Small dry parts, 5 to 20 mm across, fall off the end of a feeder belt and have to slide down into a scoop held in front. Design the slide.

Coordinates are y to the rear and z up, from the front top edge of the shelf that carries the feeder. The belt rounds a roller centred at y 79, z 49, with a radius of 40.2 over the belt. Parts should leave at about y -24, z 1. Two side plates stand 73 mm apart, with front edges at y = 5 and a 3.4 mm hole each at y 14.7, z 57.1. A 10 mm round bar joins them at y 19.3, z 32.0; 56 mm from the left plate it has an M4 thread, tilted so that it stands square to a 41° slope.

No part may drop between belt and slide. It gets wiped and knocked by hands. 100 a year.

A slope of 41° moves any part whose friction is below tan 41° = 0.87, which covers dry plastic and metal. The floor is 82 mm long from the lip. Its upper edge then ends 1.3 mm from the belt, too narrow for a 5 mm part.

It is one piece of 1.5 mm DC01, laser-cut, with two straight bends, and coated. Both cheeks are 23 mm high and run over the top 36 mm only, where the parts land. Over them it measures 73 mm, so the side plates can be screwed against them without bending. Each cheek has a 4.2 mm hole for a pressed-in M3 nut, since the sheet is too thin for a thread. A hole in the floor, cut to 5 mm and then countersunk to 9 mm, takes a countersunk M4 screw into the bar, which carries hand loads. The screw sits flush. A button head would stand 2.2 mm above the floor and 11.7 mm from the right cheek, so a wider part could lodge between them. The countersunk head is 2.5 mm deep, 1 mm more than the sheet, so the bar's designer is asked to countersink the mouth of its thread to 6.5 mm.

The front of the floor, 67 mm wide, has no sides beyond the plates' edges. Parts that bounce there can roll off, so the scoop should be held close.

The lip's two corners and the upper front one of each cheek stand out beyond the plates, where square ones could cut a hand. These four are rounded to 5 mm, and all edges are deburred ahead of coating.

The part in build123d (millimetres):

```python
"""Chute, drawn flat: x from the left side plate, y up the slope from the lip, z from the floor's underside.
In place it is tilted by 41 degrees about X, with the origin at the brief's y -24, z 1."""

import math
from collections import namedtuple
from functools import cache
from build123d import *

SHEET = 1.5
SIDE_GAP = 73
CHUTE_LENGTH = 82
CHUTE_CHEEK, CHUTE_CHEEK_FROM, CHUTE_SCREW, CHUTE_FLOOR_SCREW = 23, 46, (66, 17), (56, 53)
CHUTE_SINK, CHUTE_CORNER = 9, 5                                    # for the floor's M4 screw, right through the sheet; corners that hands can reach
PITCH = {2.5: 0.45, 3: 0.5, 4: 0.7, 5: 0.8, 6: 1.0, 8: 1.25, 12: 1.0, 16: 1.5}
CLINCH_HOLE = 4.2                                                  # for an M3 self-clinching nut
UP, DOWN = (0, 0, 1), (0, 0, -1)
Holes = namedtuple("Holes", "kind d depth way points blind sink", defaults=(False, 0))


def drill_size(h):
    return round({"tap": h.d - PITCH.get(h.d, 0), "ream": h.d - 0.2}.get(h.kind, h.d), 2)


def drill_depth(h):
    return h.depth + h.blind * {"tap": 3 * PITCH.get(h.d, 0), "ream": 1}.get(h.kind, 0)


def outline(points, plane=Plane.XZ, radius=0):
    """A closed sketch through points; a third number chamfers that corner. On Plane.XZ it is a half section, (r, z)."""
    corners = []
    for k, p in enumerate(points):
        here = Vector(p[0], p[1])
        beside = [Vector(*points[(k + step) % len(points)][:2]) for step in (-1, 1)]
        corners += [here + (q - here).normalized() * p[2] for q in beside] if len(p) > 2 else [here]
    with BuildSketch(plane) as sketch:
        with BuildLine():
            Polyline(*corners, close=True)
        make_face()
        if radius:
            fillet(sketch.vertices(), radius)
    return sketch.sketch


def panel(x, y, plane=Plane.XY, radius=0):
    """A rectangle over the spans x and y."""
    return outline([(x[0], y[0]), (x[1], y[0]), (x[1], y[1]), (x[0], y[1])], plane, radius)


@cache
def hole_shape(h):
    r, core, deep = h.d / 2, drill_size(h) / 2, drill_depth(h)
    mouth = [(0, -0.01), (h.sink / 2, -0.01), (h.sink / 2, 0), (r, h.sink / 2 - r)] if h.sink else [(0, 0), (r, 0)]
    end = [(core, h.depth), (core, deep)] * (core < r) + [(0, deep + core * math.tan(math.radians(20)))] if h.blind else [(0, h.depth)]
    with BuildPart() as hole:
        revolve(outline([*mouth, (r, h.depth), *end]), Axis.Z)
    return hole.part


def cut_holes(patterns):
    """Cuts patterns of holes in the part that is being built."""
    for h in patterns:
        with Locations(*[Plane(p, z_dir=h.way).location for p in h.points]):
            add(hole_shape(h._replace(way=None, points=None)), mode=Mode.SUBTRACT)


Pan = namedtuple("Pan", "x y flanges holes slots", defaults=((), ()))
BEND_R, CORNER_GAP, BEND_RELIEF = SHEET, 0.2, 0.5
FOLD = BEND_R + SHEET


def pan_floor(pan):
    """The spans of a pan's flat floor, between its bends."""
    return [(span[0] + FOLD * (f"-{n}" in pan.flanges), span[1] - FOLD * (f"+{n}" in pan.flanges)) for n, span in (("x", pan.x), ("y", pan.y))]


def pan_flanges(pan):
    """For each flange: its axis, its way, where the floor ends, its height, the span of its bend, and its span above the bend, where it closes the corners."""
    floor = pan_floor(pan)
    for side, size in pan.flanges.items():
        axis, way = "xy".index(side[1]), 1 if side[0] == "+" else -1
        high, *span = size if isinstance(size, tuple) else (size, *floor[1 - axis])
        wings = [(BEND_R - CORNER_GAP) * (sign + "yx"[axis] in pan.flanges) for sign in "-+"]
        yield axis, way, floor[axis][way > 0], high, span, (span[0] - wings[0], span[1] + wings[1])


CHUTE = Pan((0, SIDE_GAP), (0, CHUTE_LENGTH), dict.fromkeys(("-x", "+x"), (CHUTE_CHEEK, CHUTE_CHEEK_FROM, CHUTE_LENGTH)),
            [Holes("drill", 5, 2 * SHEET, DOWN, [(*CHUTE_FLOOR_SCREW, SHEET)], sink=CHUTE_SINK), *(Holes("drill", CLINCH_HOLE, SHEET, (way, 0, 0), [(x, *CHUTE_SCREW)]) for x, way in ((0, 1), (SIDE_GAP, -1)))])
pan = CHUTE

with BuildPart() as sheet:
    extrude(panel(*pan_floor(pan)), amount=SHEET, dir=UP)
    for axis, way, edge, high, span, wide in pan_flanges(pan):
        out, along = Vector(way * (axis == 0), way * (axis == 1)), Vector(axis == 1, axis == 0)
        across = lambda at: Plane(out * (edge * way) + along * at, out, out.cross(Vector(UP)))
        with BuildSketch(across(span[0])):
            with Locations((0, FOLD)):
                Circle(FOLD)
                Circle(BEND_R, mode=Mode.SUBTRACT)
            Rectangle(FOLD, FOLD, align=Align.MIN, mode=Mode.INTERSECT)
            with Locations((BEND_R, FOLD)):
                Rectangle(SHEET, BEND_RELIEF, align=Align.MIN)
        extrude(amount=span[1] - span[0], dir=along)
        extrude(panel((BEND_R, FOLD), (FOLD + BEND_RELIEF, high), across(wide[0])), amount=wide[1] - wide[0], dir=along)
    fillet(sheet.edges().filter_by(Axis.Z).group_by(Axis.Y)[0], CHUTE_CORNER)                           # the lip's corners
    fillet(sheet.edges().filter_by(Axis.X).group_by(Axis.Z)[-1].group_by(Axis.Y)[0], CHUTE_CORNER)      # the cheeks' upper front corners
    cut_holes(pan.holes)
    for y, z in pan.slots:                                   # in the -x flange
        extrude(panel(y, z, Plane.YZ.offset(pan.x[0])), amount=SHEET, dir=(1, 0, 0), mode=Mode.SUBTRACT)

result = sheet.part
```
